Cables climbing the inside of a game cabinet's rear posts need a cover near the top, where a moving gantry passes close by. Each post offers a flat inner face 24 mm wide, free for 129 mm between the top of one steel bracket and the foot of the next; one post carries a 10 mm loom with two 1.4 mm wires, the other a 7 mm mains cable, and all must bend away above the cover. There is no load beyond the cables' own weight, the place is dry and indoors, and two per machine make 400 a year.

The cover only has to hold cables against a post and insulate them, so I take standard square PVC trunking and saw it to length. No tool or drilling is needed, and an adhesive back can fix it to the smooth post.

At 22 mm square it sits on the 24 mm face without overhanging. The 1.5 mm walls leave a bore of 19 mm. The fuller side, a 10 mm loom beside two 1.4 mm wires, takes about 13 mm of that, so cables can be laid in without force.

The length is 93 mm of the 129 available. The remaining 36 mm keeps the ends off both brackets and leaves the cables room to start their bend above. Both posts use the same length, so there is one part to stock.

The model, in CadQuery:

```python
"""Upper duct."""

import cadquery as cq

DUCT = 22
DUCT_WALL = 1.5
UPPER_DUCT_Z, UPPER_DUCT_TOP = 1802, 1895  # heights of its two ends above the ground; the part is drawn up from z = 0


def duct(length):  # trunking with its lid on, as one tube
    return (
        cq.Workplane("XY")
        .rect(DUCT, DUCT)
        .rect(DUCT - 2 * DUCT_WALL, DUCT - 2 * DUCT_WALL)
        .extrude(length)
    )


def make_upper_duct():
    return duct(UPPER_DUCT_TOP - UPPER_DUCT_Z)


result = make_upper_duct()
```
